Two of these upright plates, 19 mm apart inside, hold and shield a 19 x 19 mm camera on a racing drone; 4,000 are needed a year. With x aft from the frame's centre and z up from its floor, in mm, the camera's M2 side screws lie at (-16.7, 16.2), its front face 4 ahead of them, its lens 12 across. A 3.6 crossbar with M2 ends ties the plates and must stop the camera at any upward tilt from 30 to 45 degrees. Below is a floor slot 3.1 long, 1.9 wide and 2.5 deep, centred at x = -14.3. A cover 1.5 ±0.2 thick slides in from the rear, its forward-facing step stopping at x = -13.4; it is then screwed to posts 20.0 high at x = -12.3, beside the plate, and must hold the plate down. A crash pushes each plate aft with 25 N at the crossbar. The front propeller sweeps back to x = -34.6.

A tab below and a notch behind hold this plate without screws to the frame. It is routed from 1.5 mm carbon fibre epoxy laminate, for which every section is sized. The parts list wrongly names phenolic laminate; it must be changed to the carbon laminate before any sheet is ordered.

The tab is 3 mm wide and 2.3 mm long, so it ends inside the floor. The notch leaves 1.8 mm above its pad for the thickest cover. The pad stands at 20.15 mm, above the posts, so the cover's screws press it down. It lies behind the foot's heel, which also tips the notch's end against the cover's step. At an estimated 100 N, the lip sees 100 x 5.4 x 6 / (1.5 x 5.4²) = 74 MPa.

The crossbar's slot lies 10 mm above the pivot, with 3.3 mm between end centres. The bar rests between the camera's face and lens and gives 26 to 49 degrees, but never level. The front edge reaches about 9 mm ahead of the pivot, so a longer lens is exposed.

The model, in CadQuery:

```python
"""Camera plate, drawn flat: x runs aft from the frame's centre, y is the height above the floor (the brief's z).

BAR_Y and TAB_Y are therefore x values here, and BAR_Z is a y value.
The top plate is the brief's cover, and the bottom plate is its floor.
"""

import cadquery as cq

PLATE_T = 1.5  # top plate and camera plates
SHEET_TOL = 0.2  # each way, on the thickness
FIT_TOL = 0.05  # each way, on the faces of the joints, which get a finish pass
JOINT_PLAY = 2 * FIT_TOL
JOINT_W = PLATE_T + SHEET_TOL + JOINT_PLAY  # takes the thickest sheet
RELIEF_R = 0.6  # at the inside corners of the joints
LEAD_IN = 0.5  # on the tab and the notch's mouth
SCREW_HOLE = 2.2
POST_L = 20
FOOT_FRONT, FOOT_REAR, HEEL_R = -19.7, -8.2, 0.3
TAB_Y, TAB_W, TAB_L = -14.3, 3, 2.3  # ends inside the bottom plate
PIVOT = (-16.7, 16.2)  # for the camera's M2 side screws
BAR_Y, BAR_Z, BAR_TRAVEL = -15, 26.2, 3.3
NOTCH_END = -13.4  # the top plate's step butts against it and takes a knock from the front
LIP_NIP, LIP_PAD_L, LIP_RAMP, NOTCH_SINK = 0.15, 1.2, 1, 0.1
LIP_Z, NOTCH_FLOOR = POST_L + LIP_NIP, POST_L - NOTCH_SINK
NOTCH_TOP = LIP_Z + JOINT_W
THROAT = (-10.8, 14.5, 2)
LIP_END, LIP_HEEL_Z, LIP_R = -4.8, 17.6, 1.5
HOOD_END, HOOD_END_Z, HOOD_R = -0.8, 23.3, 0.8
CROWN_REAR, CROWN_FRONT, CROWN_Z, CROWN_R = -15.3, -23.6, 29.6, 2.5
BEAK, BEAK_R = (-26.3, 24.6), 1
FRONT_R = 52  # concave front edge
BAR_SLOT = (BAR_Y - BAR_TRAVEL / 2, BAR_Z)

# x, y and radius of the rounded corners, below and above the notch
lower_corners = [
    (FOOT_REAR, 0, HEEL_R),
    THROAT,
    (LIP_END, LIP_HEEL_Z, LIP_R),
    (LIP_END, LIP_Z, LEAD_IN),
    (LIP_END - LIP_PAD_L, LIP_Z, LIP_R),  # the top plate presses on this pad
    (LIP_END - LIP_PAD_L - LIP_RAMP, NOTCH_FLOOR, LIP_R),
]
upper_corners = [
    (HOOD_END, NOTCH_TOP, LEAD_IN),
    (HOOD_END, HOOD_END_Z, HOOD_R),
    (CROWN_REAR, CROWN_Z, CROWN_R),
    (CROWN_FRONT, CROWN_Z, CROWN_R),
    (*BEAK, BEAK_R),
]
toe = (FOOT_FRONT, 0)
relief_x = NOTCH_END + RELIEF_R

# the notch's end stays flat from top to bottom
plate = (
    cq.Workplane("XY")
    .polyline([toe, *[c[:2] for c in lower_corners], (relief_x + RELIEF_R, NOTCH_FLOOR)])
    .threePointArc((relief_x, NOTCH_FLOOR - RELIEF_R), (NOTCH_END, NOTCH_FLOOR))
    .lineTo(NOTCH_END, NOTCH_TOP)
    .threePointArc((relief_x, NOTCH_TOP + RELIEF_R), (relief_x + RELIEF_R, NOTCH_TOP))
    .polyline([c[:2] for c in upper_corners], includeCurrent=True)
    .radiusArc(toe, FRONT_R)
    .close()
    .extrude(PLATE_T)
)
for x, y, radius in lower_corners + upper_corners:
    corner = cq.selectors.NearestToPointSelector((x, y, PLATE_T / 2))
    plate = plate.edges("|Z").edges(corner).fillet(radius)

tab = (
    cq.Workplane("XY")
    .center(TAB_Y, -TAB_L / 2)
    .rect(TAB_W, TAB_L)
    .extrude(PLATE_T)
    .edges("|Z and <Y")
    .chamfer(LEAD_IN)
)
tab_relief = TAB_W / 2 + RELIEF_R
reliefs = (
    cq.Workplane("XY")
    .pushPoints([(TAB_Y - tab_relief, 0), (TAB_Y + tab_relief, 0)])
    .circle(RELIEF_R)
    .extrude(PLATE_T)
)
plate = plate.cut(reliefs).union(tab)

bar_slot = (
    cq.Workplane("XY")
    .center(*BAR_SLOT)
    .slot2D(BAR_TRAVEL + SCREW_HOLE, SCREW_HOLE)
    .extrude(PLATE_T)
)
pivot_hole = cq.Workplane("XY").center(*PIVOT).circle(SCREW_HOLE / 2).extrude(PLATE_T)

result = plate.cut(bar_slot).cut(pivot_hole)
```
